In a small robot, each sprung wheel slides on two upright posts between the legs of a bracket. This part ties the tops of posts and legs together, and carries the deck. Datum: midway between the posts, y along their line, x across.

- Posts: 8 mm shafts at y = ±27, each ending in a spigot 5.97 mm in diameter and 6 mm long, which enters from below.
- Legs: 12 mm along y and 24 mm along x, centred at y = ±46, each with an M4 thread in its top.
- The deck lies flat on top. Its M4 screws come down at x = ±7, y = 0, and reach 6 mm in.
- A 3 mm hex key must pass down at y = ±11.5.
- A hard bump pushes up with 80 N at each post.
- Twenty a year.

A flat bar does this job: 104 x 24 mm, the outline of the bracket below it, laser-cut from 8 mm 6061 plate. All the holes are drilled afterwards, since the posts' spigots need truer bores than a laser leaves.

The thickness follows from the fastenings. It swallows the 6 mm spigots with 2 mm to spare, and gives the deck's screws 6 mm of thread. Strength would allow less: 80 N × 19 mm makes 1,520 N mm, and the middle section, less its two threads, sees about 9 MPa.

The deck lies on the top face, so the two screws into the legs are countersunk. The post holes are 6 mm, chamfered 0.5 mm underneath to lead both spigots in together. Two 6 mm holes let the key through.

The part in build123d (millimetres):

```python
"""Bridge."""

from build123d import *

CLEAR = {2: 2.4, 2.5: 2.9, 3: 3.4, 4: 4.5, 5: 5.5}  # ISO 273, medium
LEAD_IN = 0.5
POST_Y = 27
BLOCK_R = 3
CAP_PITCH = 23
BRACKET_W = 104
BRACKET_T = 24
BRACKET_LEG = 12
BRIDGE_T = 8
LEG_Y = (BRACKET_W - BRACKET_LEG) / 2
BRIDGE_SCREW_X, ACCESS_D = 7, 6  # a hex key passes down through deck and bridge
SPIGOT_D = 6
COUNTERSINK = 9  # ISO 10642 M4
DOWN = (Align.CENTER, Align.CENTER, Align.MAX)
FLIP = Rot(180, 0, 0)


def mouth(d):
    """The lead-in chamfer of a hole."""
    Cone(d / 2, d / 2 + LEAD_IN, LEAD_IN, align=DOWN, mode=Mode.SUBTRACT)


def holes(d, points):
    with Locations(points):
        Circle(d / 2, mode=Mode.SUBTRACT)


with BuildPart() as bridge:
    with BuildSketch():
        RectangleRounded(BRACKET_T, BRACKET_W, BLOCK_R)
        holes(SPIGOT_D, [(0, -POST_Y), (0, POST_Y)])
        holes(4, [(-BRIDGE_SCREW_X, 0), (BRIDGE_SCREW_X, 0)])
        holes(ACCESS_D, [(0, -CAP_PITCH / 2), (0, CAP_PITCH / 2)])
    extrude(amount=BRIDGE_T)
    with Locations((0, -LEG_Y, BRIDGE_T), (0, LEG_Y, BRIDGE_T)):
        CounterSinkHole(CLEAR[4] / 2, COUNTERSINK / 2, counter_sink_angle=90)
    with Locations([Pos(0, y) * FLIP for y in (-POST_Y, POST_Y)]):
        mouth(SPIGOT_D)

result = bridge.part
```
